The bracket hangs one soft finger under a gripper's bar and closes the shell round its rubber root. Heights (z) are from the finger's exit, depths (x) from the bracket's inner face, y from the middle.

- Bar: flat underside at z 47. Two M4 screws, 10 mm apart in y, come down at x 11.7, with their tips at z 40.7, into a nut 18 long, 8.5 wide and 4 thick, with 30° shoulders up to a 5.4 mm top. It must slide 6 mm each way in y.
- Shell: meets the bracket at x 4.5 and reaches z 36. Two M3 screws at y ±7.5, z 31.8. At its foot, two hooks 8 high fill x 0 to 2.2 from y 10.6 to 14.7, and join the shell beyond y 13.2. Each hook's upper inner corner is rounded to 2.4, and the slot behind it ends at y 13.2 in 1.1 mm corners. The bracket goes in behind them, leaning 6°, and swings shut.
- The root pushes back with about 300 N.
- Neighbouring brackets, at 31 mm pitch, join by an M4 bolt and 3 mm dowels.

4,000 a year.

Nearly everything here runs straight across the width: the plate, the head and the slot for the nut. So the bracket is an extruded 6063 section, sawn to 31 mm. At 4,000 a year the die costs less than milling each slot from solid.

The plate is 4.5 mm thick. With 300 N spread over the 28 mm between hooks and screws, the moment is 300 × 28 / 8 = 1,050 N mm, and the plate's bending stress stays under 15 MPa even at the dowel holes.

The slot is 9.2 mm wide inside and 5.4 mm at its mouth, with 30° lips that match the nut. Its floor drops to a V, which gives the screw tips room. The head's underside, at 36.7 mm, clears the shell.

Two stepped notches at the foot leave a tongue on each side, which sits behind a hook with 0.25 mm of play. Each notch's shallower step goes up to z 8.5 and its deeper step to z 10. With the deeper step at 8.5 too, the bracket doesn't seat: the 2.2 mm corner at the top of that step runs into the corner of the slot behind the hook, by up to 0.4 mm. The lowest 8 mm of the plate thins as a 6° wedge, so it can enter leaning. A third M3 thread is a spare.

The model, in build123d:

```python
"""Bracket."""

import math
from build123d import *

MODULE_W, MODULE_H, PLATE_T = 31, 47, 4.5
HEAD_X, HEAD_Z, HEAD_R, HEAD_CORNER = 11.7, 42.7, 6, 1.5
T_W, T_MOUTH, T_LIP, T_SLOPE, T_SIDE_Z, T_APEX_Z = 9.2, 5.4, 1.4, 30, 41.4, 38.7
T_LIP_Z = MODULE_H - T_LIP
STACK_BOLT = (3.5, 42.2, 5)  # x, z, diameter: the hole for the M4 bolt that joins brackets side by side
STACK_PIN = (2.25, 16.7, 3, 6)  # x, z, diameter, depth: their dowels
SHELL_SCREW_Y, SHELL_SCREW_Z = 7.5, 31.8
PORT_Z = 18.8
LUG_H = 8
LUG_Y = 10.6
HOOK_T = 2.2
TONGUE_Y, NOTCH_H, NOTCH_R, HOOK_PLAY = 12.2, 8.5, 2.2, 0.25
THROUGH_H = 10  # the notch's through step goes higher, so that its round corner clears the corner of the slot behind the hook
TONGUE_RAMP = 6  # the bracket's foot is a wedge: it enters the hooks leaning this far off the root, and swings shut on the rubber without rubbing


def tan(degrees):
    return math.tan(math.radians(degrees))


def rounded_outline(corners):
    """A sketch through (x, y) or (x, y, radius) corners."""
    with BuildSketch(mode=Mode.PRIVATE) as outline:
        with BuildLine():
            Polyline(*[c[:2] for c in corners], close=True)
        make_face()
        for x, y, radius in (c for c in corners if len(c) == 3):
            fillet(outline.vertices().sort_by_distance((x, y, 0))[0], radius)
    return outline.sketch


def mirrored(half):
    """The corners of a whole outline from those of its +x half."""
    return [*half, *[(-c[0], *c[1:]) for c in reversed(half) if c[0]]]


def bracket_section():
    """The extruded section, in x and z."""
    shoulder = T_LIP_Z - (T_W - T_MOUTH) / 2 * tan(T_SLOPE)
    slot = mirrored([(0, T_APEX_Z, 1), (T_W / 2, T_SIDE_Z, 0.5), (T_W / 2, shoulder, 0.4), (T_MOUTH / 2, T_LIP_Z), (T_MOUTH / 2, MODULE_H + 1)])
    with BuildSketch(mode=Mode.PRIVATE) as section:
        add(rounded_outline([(0, 0, 0.5), (PLATE_T - LUG_H * tan(TONGUE_RAMP), 0, 0.5), (PLATE_T, LUG_H), (PLATE_T, HEAD_Z - HEAD_R, 0.4),
                             (HEAD_X + HEAD_R, HEAD_Z - HEAD_R, HEAD_R), (HEAD_X + HEAD_R, MODULE_H, HEAD_CORNER), (0, MODULE_H, HEAD_CORNER)]))
        with Locations((HEAD_X, 0)):
            add(rounded_outline(slot), mode=Mode.SUBTRACT)
        with Locations(STACK_BOLT[:2]):
            Circle(STACK_BOLT[2] / 2, mode=Mode.SUBTRACT)
    return section.sketch


BRACKET_TAPS = [(-SHELL_SCREW_Y, SHELL_SCREW_Z), (SHELL_SCREW_Y, SHELL_SCREW_Z), (0, PORT_Z)]  # M3; the last is a spare
NOTCHES = [(LUG_Y - HOOK_PLAY, HOOK_T + HOOK_PLAY, NOTCH_H), (TONGUE_Y, PLATE_T, THROUGH_H)]  # from y, to depth, up to z

with BuildPart() as bracket:
    extrude(Plane.XZ * bracket_section(), MODULE_W / 2, both=True)
    for y, depth, top in NOTCHES:  # for the shell's lugs, leaving a tongue on each side
        with BuildSketch(Plane.YZ):
            with GridLocations(2 * y + MODULE_W, 0, 2, 1):
                RectangleRounded(MODULE_W, 2 * top, NOTCH_R)
        extrude(amount=depth, mode=Mode.SUBTRACT)
    with BuildSketch(Plane.YZ):
        with Locations(*BRACKET_TAPS):
            Circle(3 / 2)
    extrude(amount=PLATE_T, mode=Mode.SUBTRACT)
    x, z, d, depth = STACK_PIN
    with Locations(*[Pos(x, side * MODULE_W / 2, z) * Rot(-90 * side, 0, 0) for side in (1, -1)]):
        Hole(d / 2, depth)

result = bracket.part
```
